- Fills a triangular window in a robot's left shoulder and carries an emergency stop button. People may strike the button with 400 N.
- Datum: floor under the drive axle; x outward, y rearward, z up.
- The cover's outer face passes through (249, −20, 359). Its outward normal is turned 19 degrees rearward from x and leans 20 degrees up. From that point, u runs level to the rear and v up the slope.
- Window corners (u, v): (19, −19), (251, −19), (140, −122). The cover is 3 mm thick. It is pulled 60 mm to the rear, moved 3.5 mm outward to pass over the button, and then drawn off to the rear, while the panel stays.
- Support: a steel flange with its underside at z 348, reaching out to x 177, with M3 screws from above at x 165, y 45, 85 and 125.
- Button: M16 body with a 30 mm head that stands 26 mm off the panel, clamped by a nut from behind.
- 1,000 a year, indoors.

A blow on the button pulls the panel down from its support and bends it at the row of screws. The force passes about 52 mm from that row, and the panel's own flange has about 114 mm of metal there beside the nuts' holes. In 2 mm sheet that gives 400 × 52 / (114 × 2²/6) = 274 MPa. Mild steel would yield, so the panel is S355.

It is cut by laser, folded once and powder coated. The level flange carries three pressed-in M3 nuts, so the screws go in from above. The face follows the shoulder's slope, 0.3 mm behind the cover's inner side, so the cover slides off without scraping it. In a straight pull the window's front edge would catch the button's head, hence the cover's 3.5 mm step outward.

The triangle is larger than the window and reaches 4 mm above its top edge, so no gap shows. The 16.2 mm button hole lies at u 137, v −52, in the broad upper part of the triangle, where the head has room all round.

The part in FreeCAD (millimetres):

```python
"""Stop panel."""

import math
import FreeCAD as App
import Part
from FreeCAD import Vector

CLINCH = {3: 4.2, 4: 5.4, 5: 6.4, 6: 8.7, 8: 10.5}  # holes for clinch nuts; a clinch stud's hole has the size of its thread
DECK_Z = 359
SKIN_T = 3
FACET_AT, FACET_TURN, FACET_LEAN = (249, -20, DECK_Z), 19, 20  # the flat on each shoulder
FACET_WINDOW = [(19, -19, 5), (251, -19, 5), (140, -122, 24)]
DECK_T = 8
DECK_SCREW_X = 165
STOP_HOLE = 16.2
FRAME_T = 3
LIGHT_T = 2
WALL_X = 143
PANEL_GAP, PANEL_SCREWS = 0.3, [(DECK_SCREW_X, y) for y in (45, 85, 125)]
BASE_STOP_AT = (137, -52)
X = Vector(1, 0, 0)
Y = Vector(0, 1, 0)
Z = Vector(0, 0, 1)


def sin(degrees):
    return math.sin(math.radians(degrees))


def cos(degrees):
    return math.cos(math.radians(degrees))


def outline(points):
    """A polygon; a third number rounds that corner."""
    corners = [Vector(p[0], p[1], 0) for p in points]
    starts, ends, arcs = [], [], []
    for i, p in enumerate(corners):
        if len(points[i]) < 3:
            starts.append(p)
            ends.append(p)
            arcs.append(None)
            continue
        r = points[i][2]
        back = (corners[i - 1] - p).normalize()
        ahead = (corners[(i + 1) % len(corners)] - p).normalize()
        half = back.getAngle(ahead) / 2
        start = p + back * (r / math.tan(half))
        end = p + ahead * (r / math.tan(half))
        middle = p + (back + ahead).normalize() * (r / math.sin(half) - r)
        starts.append(start)
        ends.append(end)
        arcs.append(Part.Arc(start, middle, end).toShape())
    edges = []
    for i, arc in enumerate(arcs):
        edges.append(Part.LineSegment(ends[i - 1], starts[i]).toShape())
        if arc:
            edges.append(arc)
    return Part.Face(Part.Wire(edges))


def prism(plane, points, span):
    """An outline extruded between two places along the plane's normal."""
    shape = outline(points).extrude(Z * (max(span) - min(span)))
    shape.Placement = plane * App.Placement(Z * min(span), App.Rotation())
    return shape


def holes(plane, centres, d, span):
    """Cutters that reach 1 mm past both ends of the span."""
    cutters = []
    for u, v in centres:
        cutter = Part.makeCylinder(d / 2, max(span) - min(span) + 2)
        cutter.Placement = plane * App.Placement(Vector(u, v, min(span) - 1), App.Rotation())
        cutters.append(cutter)
    return cutters


def facet():
    """The plane of the shoulder flat: z outward, y up its slope, x level and rearward."""
    normal = Vector(cos(FACET_TURN) * cos(FACET_LEAN), sin(FACET_TURN) * cos(FACET_LEAN), sin(FACET_LEAN))
    level = Vector(-sin(FACET_TURN), cos(FACET_TURN), 0)
    return App.Placement(Vector(*FACET_AT), App.Rotation(level, normal.cross(level), normal))


def panel_plane():
    return facet() * App.Placement(Vector(0, 0, -SKIN_T - PANEL_GAP), App.Rotation())


t, plane, top = LIGHT_T, panel_plane(), DECK_Z - DECK_T - FRAME_T
level, slope = plane.Rotation.multVec(X), plane.Rotation.multVec(Y)
ridge = plane.Base + slope * ((top - plane.Base.z) / slope.z)
section, span = App.Placement(ridge, App.Rotation(level.cross(Z), Z, level * -1)), (-55, -195)
(u0, v0, _), (u1, _, _), (u2, v2, r) = FACET_WINDOW
flat = App.Placement()

face = prism(plane, [(u0 - 10, v0 + 4, 8), (u1 + 6, v0 + 4, 8), (u2, v2 - 5, r + 4)], (-t, 0))

# Inside radius: one thickness
lean_x, lean_y = sin(FACET_LEAN), cos(FACET_LEAN)
bend = prism(section, [
    (12 * lean_x, -12 * lean_y),
    (0, 0, 2 * t),
    (-12, 0),
    (-12, -t),
    (-t * lean_y / (1 + lean_x), -t, t),
    (12 * lean_x - t * lean_y, -12 * lean_y - t * lean_x),
], span)

a, b = [section.multVec(Vector(-12, 0, w)) for w in span]
flange = prism(flat, [(a.x, a.y), (b.x, b.y), (WALL_X + 10, b.y - 12, 4), (WALL_X + 10, a.y, 4)], (top - t, top))

panel = face.multiFuse([bend, flange]).removeSplitter()
for cutter in holes(flat, PANEL_SCREWS, CLINCH[3], (top - t, top)) + holes(plane, [BASE_STOP_AT], STOP_HOLE, (-t, 0)):
    panel = panel.cut(cutter)

result = panel
Part.show(result)
```
